A small school mopping robot stands on two pads, and this piece ties their two motor carriers together and carries a circuit board. Measured from its centre, M3 bolts come up from angle pieces below at x = ±52, y = ±10 mm; the carriers' 40 mm wide upright plates butt against its underside with their outer faces at x = ±62; two press-in M3 standoffs, which need 4.2 mm holes, sit at x = ±12, y = -10, and two nylon rests for 3.4 mm holes at x = ±12, y = +10. Add-ons need a spare set of fixing holes one 20 mm grid step inboard of the bolts; each pad pushes up with 2.8 N at x = ±160 mm, the room is damp, and 500 are needed a year.

Every neighbour meets a flat face, so the piece can stay a flat plate: laser-cut, with no bends to gauge and no tooling. I make it 126 x 40 mm, which covers the carriers' full width and runs 1 mm past their outer faces.

The weakest section near the middle is the row of holes at x = 12. The moment there is 2.8 N x 148 mm = 0.41 N m. The section left is 40 - 4.2 - 3.4 = 32.4 mm wide and 2 mm thick, so the stress is about 19 MPa. Aluminium 5052 carries that easily and weighs a third of steel.

The bolt holes are 3.4 mm for M3, and the spare holes at x = ±32 are 4.5 mm. Powder coat protects the plate from damp. The standoffs' holes are masked, because a clinched standoff has to grip bare metal.

CAD program (build123d, mm):

```python
"""Crossbar."""

from build123d import *

SHEET = 2  # thickness of the aluminium
FRAME_W = 40
CORNER_R = 2
BOLT_HOLE = 3.4  # M3 clearance
BOLT_PITCH = 20  # the kit's hole grid
BAR_L = 126
BOLT_X = 52
SPARE_X = BOLT_X - BOLT_PITCH
SPARE_HOLE = 4.5
BOARD_SCREW_X = SPARE_X - BOLT_PITCH
BOARD_SCREW_Y = -BOLT_PITCH / 2
STANDOFF_D = 4.2  # M3 self-clinching standoffs and their holes, which are kept free of powder

with BuildPart() as bar:
    with BuildSketch():
        RectangleRounded(BAR_L, FRAME_W, CORNER_R)
        with GridLocations(2 * BOLT_X, BOLT_PITCH, 2, 2):
            Circle(BOLT_HOLE / 2, mode=Mode.SUBTRACT)
        with GridLocations(2 * SPARE_X, BOLT_PITCH, 2, 2):
            Circle(SPARE_HOLE / 2, mode=Mode.SUBTRACT)
        for y, d in ((BOARD_SCREW_Y, STANDOFF_D), (-BOARD_SCREW_Y, BOLT_HOLE)):  # for the board's standoffs and rests
            with Locations((0, y)), GridLocations(2 * BOARD_SCREW_X, 0, 2, 1):
                Circle(d / 2, mode=Mode.SUBTRACT)
    extrude(amount=SHEET)

result = bar.part
```
